A glue valve is taken off its tool plate for cleaning and must go back to the same place, or the taught glue paths are lost. Design the piece between valve and plate.

Heights count down from the top of the valve's square glue chamber, which is 28 mm wide and 41 mm high. Chamber and plate each have a 4 mm dowel hole at 6 mm down and a slot at 30 mm down, both on the centreline. The chamber's are 4.5 mm deep. Two M3 screws pass through the chamber at 10.5 mm down, 8 mm to each side, and end in the plate.

The air cylinder above the chamber overhangs its back by 2 mm and must not touch the plate. The gap may be up to 20 mm.

Take 30 N in any direction at the nozzle's tip, 81 mm down. Silicone and wiping solvent reach it. 300 a year.

Everything here depends on two dowels that stay put while the valve comes and goes. So the bracket is a plain block of 6061-T6 flat bar, and the dowels are pressed into it and stand out 4 mm on both sides.

It is 12 mm thick. That grips each 4 mm dowel over three diameters and keeps the overhanging cylinder 10 mm off the plate. It is as wide as the chamber, 28 mm, and 36 mm high, which leaves 6 mm beyond each dowel's axis.

A side force of 30 N at the tip acts 63 mm below the dowels' middle: 30 × 63 / 24 = 79 N on each, plus 15 N direct. On 4 × 4 mm of bearing that is 6 MPa.

Both dowel holes are reamed in one set-up with the two 3.4 mm screw holes, so their spacing is as good as the machine's. The block is tumbled and anodised.

CAD program (FreeCAD, mm):

```python
"""Valve bracket. Its two dowels stand out on both sides, so the valve goes back to the place where it was taught."""

import FreeCAD as App
import Part
from FreeCAD import Vector

Y = Vector(0, 1, 0)
CLEAR = {3: 3.4, 4: 4.5, 5: 5.5, 6: 6.6, 8: 9}
DOWEL_SEAT = 3.98
LEAD_IN = 0.3
VALVE_STANDOFF = 12
CHAMBER_W = 28
VALVE_SCREWS = [(-8, -10.5), (8, -10.5)]
VALVE_BRACKET_H = 36
VALVE_DOWELS = [(0, -6), (0, -30)]


def drilled(point, d, depth):
    return Part.makeCylinder(d / 2, depth, point, Y)


def reamed(point, d, depth):
    """A hole with a lead-in."""
    lead_in = Part.makeCone(d / 2 + LEAD_IN, d / 2, LEAD_IN, point, Y)
    return drilled(point, d, depth).fuse(lead_in)


bracket = Part.makeBox(CHAMBER_W, VALVE_STANDOFF, VALVE_BRACKET_H, Vector(-CHAMBER_W / 2, 0, -VALVE_BRACKET_H))
for x, z in VALVE_SCREWS:
    bracket = bracket.cut(drilled(Vector(x, 0, z), CLEAR[3], VALVE_STANDOFF))
for x, z in VALVE_DOWELS:
    bracket = bracket.cut(reamed(Vector(x, 0, z), DOWEL_SEAT, VALVE_STANDOFF))

result = bracket.removeSplitter()
Part.show(result)
```
